Between the base plate of a bench robot arm and its fixed waist post lies a disc that lifts the post by 10 mm and covers the cable tunnel in the plate. The post has a 78 mm flange and a spigot 40 mm across and 6 mm long, which has to centre the disc; four M6 screws at 45° and two 5 mm dowels at 0° and 90°, all on a 62 mm circle, pass through to the plate and clamp the stack against an overturning moment of 100 N m. Bolt pockets in the plate begin 120 mm from the centre and must stay open, the disc's edge is in view, and 60 are made a year for a clean, dry room.

The load passes only through the middle, under the post's flange. I keep the full 10 mm there, out to a radius of 48 mm, which supports the whole 78 mm flange. Outside it the underside is pocketed 7 mm deep as far as a 6 mm rim. That leaves a 3 mm skin and saves about 0.6 kg.

The disc is 232 mm across, so its edge stops 4 mm short of the bolt pockets. The 40 mm bore fits the post's spigot. Because that spigot does the centring, the dowel holes are opened to 5.3 mm and can't fight it. The screws have 6.6 mm clearance holes.

It is milled from 6061-T6 tooling plate on a vacuum table, which holds a thin disc without clamps on its faces, and drilled in a jig. The visible top edge has a 1.5 mm chamfer, and the disc is powder-coated on its top and edge only. The bore, the screw and dowel holes, the whole underside and an 80 mm circle on top, for the post's flange, are masked: a coat of 0.06 to 0.1 mm would keep the spigot out of the bore, and between the clamped faces it would creep and slacken the screws. One open 8 mm hole lies 95 mm from the centre.

The model, in FreeCAD:

```python
"""Base disc."""

import math
import FreeCAD as App
import Part
from FreeCAD import Vector

CLEARANCE = {3: 3.4, 4: 4.5, 5: 5.5, 6: 6.6, 8: 8.5, 10: 11}
BEARING = {688: (8, 16, 5), 6800: (10, 19, 5), 3000: (10, 26, 12), 6001: (12, 28, 8), 6201: (12, 32, 10), 6805: (25, 37, 7), 6005: (25, 47, 12), 6006: (30, 55, 13), 6008: (40, 68, 15)}  # bore, outside, width
WHEEL_SCREWS = 62
DISC_D = 232
DISC_T = 10
DISC_CHAMFER = 1.5
DISC_HOLE_D, DISC_HOLE_AT = 8, (95, 230)
DISC_POCKET_R, DISC_POCKET_DEPTH = (48, 110), 7
DISC_DOWEL_HOLE = 5.3  # the post's spigot centres the disc, and the post's dowels only pass through it


def polar(r, angle, centre=(0, 0)):
    return centre[0] + r * math.cos(math.radians(angle)), centre[1] + r * math.sin(math.radians(angle))


def round_places(d, count, start=45):
    return [polar(d / 2, start + k * 360 / count) for k in range(count)]


def hole(d, place=(0, 0)):
    return Part.makeCylinder(d / 2, DISC_T + 2, Vector(place[0], place[1], -1))


WHEEL_DOWELS = [polar(WHEEL_SCREWS / 2, angle) for angle in (0, 90)]

disc = Part.makeCylinder(DISC_D / 2, DISC_T)
top_edge = [e for e in disc.Edges if e.BoundBox.ZMin > DISC_T - 0.01]
disc = disc.makeChamfer(DISC_CHAMFER, top_edge)

pocket = Part.makeCylinder(DISC_POCKET_R[1], DISC_POCKET_DEPTH + 1, Vector(0, 0, -1))
pocket = pocket.cut(Part.makeCylinder(DISC_POCKET_R[0], DISC_POCKET_DEPTH + 3, Vector(0, 0, -2)))
disc = disc.cut(pocket)

holes = [hole(BEARING[6008][0])]
holes += [hole(CLEARANCE[6], place) for place in round_places(WHEEL_SCREWS, 4)]
holes += [hole(DISC_DOWEL_HOLE, place) for place in WHEEL_DOWELS]
holes.append(hole(DISC_HOLE_D, polar(*DISC_HOLE_AT)))
disc = disc.cut(holes)

result = disc
Part.show(result)
```
